A slicer's carriage slides on a round bar, and a roller beside the bar keeps it from tipping; this part is what the roller runs on. Measured sideways from the bar's axis, the 7 mm wide roller treads from 97.6 to 104.6 mm, level with the underside of the base's rim, over a stretch from 92 to 414 mm behind the base's front. The rim has M5 threads at 124 mm, at 41, 245 and 419 mm from the front, and its outer face is at 135 mm. A post of the carriage passes at 96 mm, a plate of it 8 mm below the rim, and a keeper screw follows close under the part at 109 mm. Roller load reaches 400 N downward. Washing water drips here. Each of 1,500 machines a year has one.

The roller needs a hard-wearing, straight ledge that does not rust, and a stock section will do: stainless 304 flat bar, 35 x 6 mm, sawn to 408 mm and drilled. It lies against the rim's underside, from 97 to 132 mm off the bar, so its inner strip stands free for the roller and its top is level with the rim without any machining.

The three screws come from below and are countersunk, because the carriage's plate passes only 2 mm under the track and the keeper runs along its underside.

Midway between screws 204 mm apart, 400 N gives at most 400 x 204 / 4 = 20,400 N mm over 210 mm³, or 97 MPa. Next to a screw the overhang pries: 400 x 31 / 8 = 1,550 N, which an M5 screw holds.

The part in OpenSCAD (millimetres):

```openscad
// Track, where it sits in the slicer: the bar's axis is at x = 215, the base's front at y = 0, the rim's underside at z = 36.

$fn = 96;

DEPTH = 460;
RIM = 36;
TRACK_X = 312;
TRACK_W = 35;
TRACK_T = 6;
TRACK_END = 26;
TRACK_SCREWS = [for (y = [41, 245, 419]) [339, y]];

eps = 0.01;

// 90 degree countersink that opens downwards at z = 0, with its hole going up
module csk_hole(d, csk_d, depth) {
    sink = (csk_d - d) / 2;
    translate([0, 0, -eps]) {
        cylinder(d = d, h = depth + 2 * eps);
        cylinder(r1 = csk_d / 2 + eps, r2 = d / 2, h = sink + eps);
    }
}

module track() {
    difference() {
        translate([TRACK_X, TRACK_END, RIM - TRACK_T])
            cube([TRACK_W, DEPTH - 2 * TRACK_END, TRACK_T]);
        // countersunk from below
        for (p = TRACK_SCREWS)
            translate([p[0], p[1], RIM - TRACK_T])
                csk_hole(5.5, 11.2, TRACK_T);
    }
}

track();
```
